Each leg of a 62 kg drone needs a fitting that joins it to the underside of the body. The datum is the point where the leg's axis meets that underside.

- The body is a flat, level plate, 2 mm thick. It has four 4.5 mm holes on a 26 mm square centred on the datum, for M4 x 10 screws put in from above.
- The leg leans outward by 21 degrees from vertical. It is a tube of 25 mm outside diameter that ends 22 mm from the datum along its axis, with 4.1 mm cross holes at 56 mm that run level, square to the lean.
- A body rail runs past, 40 mm to one side.
- Hard landing on two of the four legs: 608 N upward at the foot, which is 280 mm outboard of the datum.
- Wet grass, mud and rain.
- 240 a year, one design for all four legs.

The landing load puts 608 N x 0.28 m = 170 N m on the joint, so it needs a wide foot on the plate and a long grip on the leg. Both are round about the leg's axis, which makes this a turned piece in 6061-T6. An angle plate then holds it while the head is faced at 21 degrees and tapped.

The head is 52 mm across. Tilting about its edge, the two far screws take roughly 1.8 kN each, which M4 carries. The threads are 11 mm deep, and the screws use 8 mm of them. The head stays clear of the rail.

A cone leads down to a 33 mm sleeve that ends 70 mm from the datum. Its 25.2 mm bore grips 48 mm of leg, with room for adhesive. Rivets through the 4.1 mm cross holes back up the bond. A 16 mm bore through the head saves weight and lets the anodising bath drain.

The part in CadQuery (millimetres):

```python
"""Leg socket. The origin is the datum; z runs up the leg's axis, 21 degrees off vertical, and +x is the outboard side."""

import cadquery as cq

RIVET_HOLE = 4.1
LEAD_IN = 0.5
TUBE_PLAY = 0.2
LEG_D = 25
LEG_LEAN = 21
FITTING_D = 33
LEG_HEAD_D, LEG_HEAD, LEG_CONE, LEG_FLOOR, LEG_SOCKET, LEG_RIVET, LEG_DRAIN = 52, 20, 34, 22, 70, 56, 16
LEG_SCREWS = [(x, y) for x in (-13, 13) for y in (-13, 13)]

LEG_BORE_R = (LEG_D + TUBE_PLAY) / 2
LEG_STOCK_TOP = 11  # the head is turned this far past the plate, then cut to the lean
LEG_SOCKET_PROFILE = [(LEG_DRAIN / 2, LEG_STOCK_TOP), (LEG_HEAD_D / 2, LEG_STOCK_TOP), (LEG_HEAD_D / 2, -LEG_HEAD), (FITTING_D / 2, -LEG_CONE), (FITTING_D / 2, 1 - LEG_SOCKET),
                      (FITTING_D / 2 - 1, -LEG_SOCKET), (LEG_BORE_R + LEAD_IN, -LEG_SOCKET), (LEG_BORE_R, LEAD_IN - LEG_SOCKET), (LEG_BORE_R, -LEG_FLOOR), (LEG_DRAIN / 2, -LEG_FLOOR)]
LEG_SCREW_DEPTH = 11


def make_leg_socket():
    seat = cq.Workplane("XY").transformed(rotate=(0, LEG_LEAN, 0))
    above_seat = seat.rect(2 * LEG_HEAD_D, 2 * LEG_HEAD_D).extrude(LEG_HEAD_D)
    return (
        cq.Workplane("XZ")
        .polyline(LEG_SOCKET_PROFILE)
        .close()
        .revolve(360, (0, 0, 0), (0, 1, 0))
        .cut(above_seat)
        .copyWorkplane(seat)
        .pushPoints(LEG_SCREWS)
        .hole(4, LEG_SCREW_DEPTH)
        .copyWorkplane(cq.Workplane("XZ", origin=(0, 0, -LEG_RIVET)))
        .circle(RIVET_HOLE / 2)
        .extrude(FITTING_D, both=True, combine="cut")
    )


result = make_leg_socket()
```
